Cargo pods of up to 15 kg hang below an unmanned aircraft from four M6 screws. The belly is a 1.2 mm plastic skin that can't hold them, so a part inside must.

- Datum: the mount's centre, on the belly's inside.
- Screws at 35 mm ahead and behind, 36 mm to each side.
- Their blind nuts have a barrel 7.5 mm across and 8 mm long, and a 19 mm flange on top.
- Two wooden rails run lengthways, from 58 to 76 mm off the centre, with their undersides 9.15 mm above the skin.
- A cross frame stands 48 mm ahead. A drain hole lies 130 mm behind.
- The belly is flat for 71 mm to each side.
- A fuel tank lies 21 mm above the skin.
- Worst load: 3 g, or 441 N downward.
- 100 a year.

The load has to pass from four screws into the two rails and the frame ahead, and the room below the rails is 9.15 mm. Birch plywood 9 mm thick fills it with a bond line to spare, and the nuts' 8 mm barrels stay inside it.

The nuts are open on top, though, and the tank lies 21 + 1.2 = 22 mm above the belly's outside, so too long a pod screw would pierce it. Pod screws must reach 12 mm into the belly to fill the nuts, and may reach 15 mm at most, which leaves 7 mm to the tank. This plate is out of sight once the hull is closed, so I ask the hull's designer for a petrol-proof label of 60 x 30 mm on the belly's outside, centred 80 mm behind the mount's centre, between the screws and the drain hole. It reads: "Pod screws M6: 12 to 15 mm must stand out of the pod. Longer ones pierce the petrol tank." The hull doesn't have this label yet, and no pod may be hung before it does.

I make the plate 96 mm long, so that it butts on the frame and keeps 13 mm of wood from each hole's centre to the end. At 140 mm wide it stays on the flat belly and laps each rail by 12 mm.

At 3 g each side carries 220 N, 28 mm inside the middle of its lap. Across a row of holes the section is 80.8 x 9² / 6 = 1,090 mm³, so the stress is 5.7 MPa, far below what birch plywood bears. The lap's bond is pulled at 0.2 MPa.

The outline is a plain rectangle with four 7.6 mm holes, cut by laser and sealed. With so little to gain, I leave out lightening windows.

The model, in CadQuery:

```python
"""Cargo plate. x runs aft, with the mount's centre at x = 1050; z = 0 is the plate's underside, a bond line above the skin."""

import cadquery as cq

HANDS = (-1, 1)
PLY_THICK = 9
LEG_BOLT_Y, BLIND_NUT_HOLE = 36, 7.6
CARGO_PLATE, CARGO_X = ((1002, 1098), 140), (1015, 1085)  # four M6 at the centre of gravity

xs, width = CARGO_PLATE

result = (
    cq.Workplane("XY")
    .moveTo(sum(xs) / 2, 0)
    .rect(xs[1] - xs[0], width)
    .extrude(PLY_THICK)
    .edges("|Z")
    .fillet(3)
    .pushPoints([(x, hand * LEG_BOLT_Y) for x in CARGO_X for hand in HANDS])
    .circle(BLIND_NUT_HOLE / 2)
    .cutBlind(PLY_THICK)
)
```
